A coloured cover protects the top of a drone's plastic liquid tank from sun and knocks, and carries three taped-on hose tees. From the craft's centre, the tank's plan has corners at x = ±233, y = -256 and 228 mm, rounded to 32 mm, with sides hollowed by 16 mm (26 mm in front). Its top is flat but climbs 22 mm towards two opposite corners, between 130 and 228 mm along that diagonal; its edge radius is 8 mm. Eight mounting bosses with flanges 18 mm across and 2 mm high stand 252 mm out along the diagonals, 32 mm to each side; 25 mm washers are screwed down on them. A similar port stands 280 mm out on the raised diagonal, towards +x and +y. The centre frame, 162 mm across its corners, dips into the middle, and a filler tower of 57 mm radius, stretched from x = 232 to 256, rises at the +x edge, with a cove of 3 mm radius round its foot. 120 a year.

Vacuum forming suits a large, thin cover at 120 a year: one simple tool, and the openings are trimmed on a router. ASA keeps its colour outdoors.

The sheet is 2 mm thick, level with the boss flanges. The washers therefore bear on the bosses and overlap the shell's 19 mm holes by 3 mm. They trap the cover without sending the tank's load through it.

The skirt reaches 17 mm below the tank's top and follows its climb, so it looks even all round. Its sides have 3° of draft to leave the tool. The inner edge radius of 6 mm stays outside the tank's 8 mm.

A 184 mm central opening leaves about 11 mm round the frame's corners. The notch for the filler tower has 4 mm of clearance, a radius of 61 mm, and is open at the edge, so the shell drops on from above. The clearance is for the cove at the tower's foot, which reaches 3 mm out on the flat and slightly more on the climb. With only 1.5 mm, the notch's edge would land where the cove still stands at least 0.4 mm proud, and the cover couldn't lie flat.

CAD program (build123d, mm):

```python
"""Deck shell. The red cover over the tank, trimmed to an even skirt.

The origin is on the ground under the craft's centre, with z up; the flat of the tank's top is at z = 551.
"""

import functools
import math
from build123d import *

def sin(angle):
    return math.sin(math.radians(angle))


def cos(angle):
    return math.cos(math.radians(angle))


def tan(angle):
    return math.tan(math.radians(angle))


ARM_ANGLE = 45
LOW_Z = 578
HANGER_R = 252
HANGER_STUD = 32
HANGER_DROP = 25
RIM_X = 233
RIM_FRONT = -256
RIM_REAR = 228
RIM_HOLLOW = 16
RIM_HOLLOW_FRONT = 26
RIM_CORNER = 32
SHELL_T, SHELL_GAP, SHELL_DRAFT, SHELL_EDGE, SHELL_SKIRT, SHELL_FOOT, SHELL_HEAD = 2, 0.5, 3, 8, 17, 525, 585
TANK_TOP = LOW_Z - HANGER_DROP - SHELL_T
SADDLE_RISE, SADDLE_FROM, SADDLE_TO, SADDLE_BLEND = 22, 130, 228, 100
SPOUT_X = 256
SPOUT_R = 57
SPOUT_REACH = 24
SPOUT_CLEAR = 4  # passes the 3 mm cove round the filler tower's foot
WELL_OPENING = 184
TANK_BOSS_CLEAR = 19
RETURN_R = 280


def rim_plan(grow=0.0):
    """The tank's outline at its rim: hollow sides between rounded corners."""
    x, y0, y1 = RIM_X, RIM_FRONT, RIM_REAR
    with BuildSketch() as plan:
        with BuildLine():
            ThreePointArc((-x, y0), (0, y0 + RIM_HOLLOW_FRONT), (x, y0))
            ThreePointArc((x, y0), (x - RIM_HOLLOW, (y0 + y1) / 2), (x, y1))
            ThreePointArc((x, y1), (0, y1 - RIM_HOLLOW), (-x, y1))
            ThreePointArc((-x, y1), (RIM_HOLLOW - x, (y0 + y1) / 2), (-x, y0))
        make_face()
        if grow:
            offset(amount=grow, kind=Kind.INTERSECTION)
        fillet(plan.vertices(), RIM_CORNER + grow)
    return plan.sketch


def below_saddle(rise=0.0):
    """All that lies under the tank's top, which climbs at two opposite corners."""
    low, high = TANK_TOP, TANK_TOP + SADDLE_RISE
    with BuildPart() as block:
        with BuildSketch(Plane.XZ.rotated((0, 0, ARM_ANGLE))) as side:
            Polygon((-450, 200), (450, 200), (450, high), (SADDLE_TO, high), (SADDLE_FROM, low), (-SADDLE_FROM, low), (-SADDLE_TO, high), (-450, high), align=None)
            fillet([v for v in side.vertices() if abs(v.X) < 400], SADDLE_BLEND)
            if rise:
                offset(amount=rise, kind=Kind.INTERSECTION)
        extrude(amount=450, both=True)
    return block.part


def rim_edges(part):
    """The edges where the saddle top meets the side wall."""
    tops = [f for f in part.faces() if f.normal_at().Z > 0.9]
    edges = [e for f in tops for e in f.edges()]
    return [e for e in edges if sum(e.is_same(o) for o in edges) == 1]


@functools.cache
def shell_body(inset):
    """The deck shell's outer body; with its thickness, the forming tool."""
    with BuildPart() as body:
        with BuildSketch(Plane.XY.offset(SHELL_FOOT)):
            add(rim_plan(SHELL_GAP + SHELL_T - inset + (SHELL_HEAD - SHELL_FOOT) * tan(SHELL_DRAFT)))
        with BuildSketch(Plane.XY.offset(SHELL_HEAD)):
            add(rim_plan(SHELL_GAP + SHELL_T - inset))
        loft(ruled=True)
        add(below_saddle(SHELL_T - inset), mode=Mode.INTERSECT)
        fillet(rim_edges(body.part), SHELL_EDGE - inset)
    return body.part


def on_arm(k, r, across):
    """The plan position of a point so far out along diagonal k, and so far to its left; diagonal 0 runs towards +x and +y."""
    a = ARM_ANGLE + 90 * k
    return r * cos(a) - across * sin(a), r * sin(a) + across * cos(a)


TOP_BOSSES = [(*on_arm(k, HANGER_R, y), TANK_TOP + SADDLE_RISE * (k % 2 == 0)) for k in range(4) for y in (-HANGER_STUD, HANGER_STUD)]
RETURN_AT = (*on_arm(0, RETURN_R, 0), TANK_TOP + SADDLE_RISE)


def spout_notch():
    with BuildSketch(mode=Mode.PRIVATE) as notch:
        with Locations((SPOUT_X - SPOUT_REACH / 2, 0)):
            SlotCenterToCenter(SPOUT_REACH, 2 * (SPOUT_R + SPOUT_CLEAR))
    return notch.sketch


def shell_openings():
    with BuildSketch(mode=Mode.PRIVATE) as openings:
        Circle(WELL_OPENING / 2)
        add(spout_notch())
        with Locations(*[at[:2] for at in (*TOP_BOSSES, RETURN_AT)]):
            Circle(TANK_BOSS_CLEAR / 2)
    return openings.sketch


with BuildPart() as shell:
    add(shell_body(0))
    add(shell_body(SHELL_T), mode=Mode.SUBTRACT)
    add(below_saddle(-SHELL_SKIRT), mode=Mode.SUBTRACT)
    extrude(Plane.XY.offset(SHELL_FOOT) * shell_openings(), amount=SHELL_HEAD - SHELL_FOOT, mode=Mode.SUBTRACT)

result = shell.part
```
